On one side of a welding robot's wrist, this piece is the pivot on which the wrist swings, and a small drive shaft runs through its middle. From the wrist's flat aluminium ear (a 20 mm bore 3 mm deep, and four M3 threads on 29 × 14 mm) outward, it carries a 40 × 52 × 7 mm ball bearing from 6 mm, and inside it two 8 × 16 × 5 mm bearings from 3.5 and 19.5 mm, the outer one backed by a 0.5 mm shim; a belt pulley on the shaft begins at 26.5 mm, its 10.5 mm hub at 25 mm. Wrist and payload weigh 11 kg, the belt adds some 60 N, and the yearly need is 300.

Steel bearing rings sit on it and in it, and both fits should hold as the wrist warms up, so it is steel too: C45, turned from bar, drilled and blackened.

A 20 mm spigot, 2.7 mm long, centres it in the ear without touching the bottom. A 44 mm flange, 6 mm thick, lies on the ear and gives the ball bearing's inner ring a 2 mm shoulder. The seat is 0.01 mm over 40, a light press fit.

The screws pass through 14 mm of steel, and their heads bear on the end face between the 40 mm seat and the 22 mm nose, within the diameter of the bearing's bore. The nose carries the outer shaft bearing close to the pulley, with a wall of 3 mm, and ends 0.5 mm short of its rim. The 16 mm bore closes to 13.5 mm at the tip; that lip stops shim and bearing.

CAD program (CadQuery, mm):

```python
"""Trunnion. z runs outward along the pivot's axis from the wrist's centre; the ear's face is at z = 58."""

import cadquery as cq

LEAD_IN = 0.5
PLAY = 0.04  # comes off a pilot that is pushed in by hand
TIGHT = 0.02  # of a press fit; the bearings' seats here take half of it
CLEAR = {3: 3.4, 4: 4.5, 5: 5.5, 6: 6.6, 8: 9, 10: 11, 12: 13.5}

SLOT_FAR = 60
SUPPORT_BEARING = (40, 52, 7)
FAR_EAR = SLOT_FAR - 2
TRUNNION_SCREWS = (29, 14)

START, FLANGE_TOP, SHOULDER, BORE_END, END = 55.3, 64, 72, 83, 84

pilot = (20 - PLAY) / 2
flange = 44 / 2
seat = (SUPPORT_BEARING[0] + TIGHT / 2) / 2
neck = 22 / 2
bore = (16 - TIGHT / 2) / 2
mouth = 13.5 / 2

# (radius, z), with a lead-in at each edge that stands out
outside = [
    (pilot - LEAD_IN, START),
    (pilot, START + LEAD_IN),
    (pilot, FAR_EAR),
    (flange - LEAD_IN, FAR_EAR),
    (flange, FAR_EAR + LEAD_IN),
    (flange, FLANGE_TOP - LEAD_IN),
    (flange - LEAD_IN, FLANGE_TOP),
    (seat, FLANGE_TOP),
    (seat, SHOULDER - LEAD_IN),
    (seat - LEAD_IN, SHOULDER),
    (neck, SHOULDER),
    (neck, END - LEAD_IN),
    (neck - LEAD_IN, END),
]
inside = [
    (mouth + LEAD_IN, END),
    (mouth, END - LEAD_IN),
    (mouth + LEAD_IN, BORE_END),
    (bore, BORE_END),
    (bore, START + LEAD_IN),
    (bore + LEAD_IN, START),
]

result = (
    cq.Workplane("XZ")
    .polyline(outside + inside)
    .close()
    .revolve(360, (0, 0), (0, 1))
)

screw_holes = (
    cq.Workplane("XY", origin=(0, 0, FAR_EAR))
    .rarray(*TRUNNION_SCREWS, 2, 2)
    .circle(CLEAR[3] / 2)
    .extrude(SHOULDER - FAR_EAR)
)

result = result.cut(screw_holes)
```
